- Purpose: closes the open end of a vacuum robot's brush roller and is the journal on which that end turns.
- Datum: end face of the roller's tube, on its axis; s runs outward.
- Tube (ABS): bore 17.0 mm at the mouth, 16.9 mm at 5.3 mm depth; outside 20.6 mm. A rubber sleeve on it is 23.8 mm across and ends flush with the tube. The cap must stay in and turn with the tube.
- Bush (fixed, acetal): hole 6.2 mm, from s = 2.2 to s = 8.5. The bush's inner face also limits how far the roller shifts toward it; the other way, the drive end leaves it about 1.6 mm.
- 1,200 rpm, dry. About 3 N on the roller in use, and 10 N for a moment in a jam.
- Fine dust, and hair that winds toward the ends.
- 60,000 a year.

The journal runs dry in dust, which suits PBT on acetal: low friction, no grease to catch dirt, and accurate enough from the mould to need no machining. The bush is acetal, and acetal running dry on acetal wears fast and squeaks, so the cap isn't acetal too. Its PBT is unfilled, as glass fibres would scour the bush.

A journal of 6 mm, tapering to 5.9 mm, runs in the 6.2 mm hole with at least 0.1 mm all round. It ends at s = 8, inside the bush. At 1,200 rpm its surface moves at 0.38 m/s. Even 10 N on the 6 × 5.4 mm that bears in the bush is only 0.31 MPa. With the roller shifted 1.6 mm toward the drive end, 3.8 mm still bears, at 0.44 MPa.

A flange 2 mm thick and about 23 mm across covers the tube's end and most of the rubber's. It stops 0.2 mm before the bush, which limits the roller's shift that way and leaves hair a narrow way in. With the 1.6 mm at the drive end, the end play is about 1.8 mm, and hair's way in can open to as much.

The plug is a ring 6 mm deep with a wall of about 1.7 mm. It is 17.06 mm across at the flange, so it presses into the tube, and its tip is chamfered to start easily. The journal is hollow from the inside, with a closed tip of 1.6 mm, so that it doesn't sink or warp as it cools.

The part in CadQuery (millimetres):

```python
"""Roller end cap, of unfilled PBT. The tube's end face lies at z = -80, and s runs toward -z."""

import math
import cadquery as cq

DRAFT = 0.55
LEAN = math.tan(math.radians(DRAFT))
ROLLER_HALF = 80


def core_r(z):
    return 10.3 - (z + ROLLER_HALF) * LEAN


h, r = ROLLER_HALF, core_r(-ROLLER_HALF) - 1.8
result = (
    cq.Workplane("XZ")
    .polyline([
        (0, -h - 8), (2.6, -h - 8), (2.95, -h - 7.6), (3, -h - 2),
        (11.5, -h - 2), (11.6, -h), (r + 0.03, -h), (r - 0.03, -h + 5.3),
        (r - 0.35, -h + 6), (r - 1.7, -h + 6), (r - 1.8, -h),
        (1.4, -h), (1.3, -h - 6.4), (0, -h - 6.4),
    ])
    .close()
    .revolve(360, (0, 0, 0), (0, 1, 0))
)
```
